- This is the fixed half of a folding arm joint on a quadcopter. Leads pass through it in an 11.5 mm braided sleeve.
- Datum: the frame socket's front face, z outward along the arm. The socket has a 40 mm bore, 28 mm long and open behind, with countersunk M3 holes above and below at z = -9.
- The hinge pin is vertical, at z = 15 and 32 mm to one side. The moving knuckle fills that side from z = 15.2, and closes to a full ring at z = 45.7.
- A locking sleeve slides over both from z = 28. Its bore tapers 1:5 on diameter, 51.9 mm at z = 28 and narrowing outward.
- A catch 7.6 mm wide lies on the side away from the pin. Its foot is 21 mm from the axis, with an M3 screw at z = 4.5; it reaches z = 33.
- Load: 160 N upward at z = 440.
- Rain and grit. 400 a year.

A round socket, a round taper and a lead way make this a turned piece. It starts as 7075 tube, because the sleeve presses its taper hard and the walls are thin.

The spigot is 39.96 mm across and 18 mm long, bonded and held by two M3 screws. A 46 mm shoulder bears on the socket's face, so the glue does not carry the bending alone.

From z = 15 the half on the pin's side is milled away. What remains is a half-round tongue that ends at 45.5 mm, just short of the knuckle's ring. Its outside follows the sleeve's 1:5 taper.

The worst section is the half ring of 46 x 39 mm. If it took all of 160 x 425 = 68 N m, it would see 68,000/2,300 = 30 MPa.

The bore opens from 34 to 39 mm to give the leads room, and its mouth is chamfered at the tongue's tip. On the pin's side the bore's edge at z = 15 is rounded to 1 mm, because the leads bend over it whenever the arm folds. Left sharp from the milling, it can chafe through sleeve and insulation. An 8 mm slot with its floor 21 mm from the axis takes the catch, and its M3 thread runs through 4 mm of wall.

The part in CadQuery (millimetres):

```python
"""Hinge neck."""

import math
import cadquery as cq

LEAD_IN = 0.5
PIN_X = 15
KNUCKLE_FACE = 25
MOUTH_CHAMFER = 1
LIP_ROUND = 1  # on the milled edge that the leads bend over
SPIGOT_D = 40
SPIGOT_L = 18
SPIGOT_SCREW_X = -9
NECK_D = 46
NECK_BORE = 34
COLLAR_D, COLLAR_FROM, COLLAR_TO, TAPER, TONGUE_TO = 52, 22, 27.5, 1 / 5, 45.5  # the taper locks itself in the sleeve
TAKE_UP = 3  # the sleeve can be drawn this much further before it meets anything but the taper: 0.6 of diameter for preload, moisture and wear
SLEEVE_FROM = KNUCKLE_FACE + TAKE_UP
CATCH_BITE = 5
CATCH_FLOOR = 21
CATCH_SLOT = 8
CATCH_SCREW_X = 4.5
CATCH_ROOT = 9


def lathe_section(skin, bore):
    """The half section of a turned piece, from its outside and its bore as (diameter, z), both with z rising."""
    return cq.Workplane("XZ").polyline([(d / 2, z) for d, z in (*skin, *reversed(bore))]).close()


def cone(z):
    """A point of the taper that tongue, knuckle and sleeve share."""
    return COLLAR_D - TAPER * (z - COLLAR_TO), z


COLLAR = [(NECK_D, COLLAR_FROM), (COLLAR_D, COLLAR_FROM), cone(COLLAR_TO)]
NECK_SKIN = [(SPIGOT_D - 1.6, -SPIGOT_L), (SPIGOT_D - 0.04, 0.8 - SPIGOT_L), (SPIGOT_D - 0.04, 0), (NECK_D, 0), *COLLAR, cone(TONGUE_TO - LEAD_IN), (cone(TONGUE_TO)[0] - 1, TONGUE_TO)]
NECK_WAY = [(NECK_BORE + 1, -SPIGOT_L), (NECK_BORE, LEAD_IN - SPIGOT_L), (NECK_BORE, CATCH_ROOT), (NECK_BORE + 5, CATCH_ROOT + 2.5), (NECK_BORE + 5, TONGUE_TO - MOUTH_CHAMFER), (NECK_BORE + 5 + 2 * MOUTH_CHAMFER, TONGUE_TO)]
CATCH_END = SLEEVE_FROM + CATCH_BITE

neck = lathe_section(NECK_SKIN, NECK_WAY).revolve(360, (0, 0, 0), (0, 1, 0))

# the half that is left is the tongue
neck = neck.cut(
    cq.Workplane("XY", origin=(0, -COLLAR_D, PIN_X))
    .box(2 * COLLAR_D, COLLAR_D, TONGUE_TO - PIN_X, centered=(True, False, False))
)

# rounds the bore's edge on the pin's side
lip_x, lip_z = -(NECK_BORE + 5) / 2 - LIP_ROUND, PIN_X - LIP_ROUND
lip_mid = LIP_ROUND * math.sqrt(0.5)
neck = neck.cut(
    cq.Workplane("XZ")
    .moveTo(lip_x, lip_z + LIP_ROUND)
    .threePointArc((lip_x + lip_mid, lip_z + lip_mid), (lip_x + LIP_ROUND, lip_z))
    .lineTo(lip_x + 2 * LIP_ROUND, lip_z)
    .lineTo(lip_x + 2 * LIP_ROUND, lip_z + 2 * LIP_ROUND)
    .lineTo(lip_x, lip_z + 2 * LIP_ROUND)
    .close()
    .revolve(180, (0, 0, 0), (0, 1, 0))
)

# screw holes through both walls of the spigot
neck = neck.cut(
    cq.Workplane("YZ", origin=(0, 0, SPIGOT_SCREW_X)).circle(3 / 2).extrude(SPIGOT_D / 2, both=True)
)

# the catch's slot and its screw hole
neck = neck.cut(
    cq.Workplane("XZ", origin=(0, CATCH_FLOOR, (CATCH_END - 1 - CATCH_SLOT) / 2))
    .slot2D(CATCH_END - 1 + 2 * CATCH_SLOT, CATCH_SLOT, 90)
    .extrude(-10)
)
neck = neck.cut(
    cq.Workplane("XZ", origin=(0, CATCH_FLOOR, CATCH_SCREW_X)).circle(3 / 2).extrude(6)
)

result = neck
```
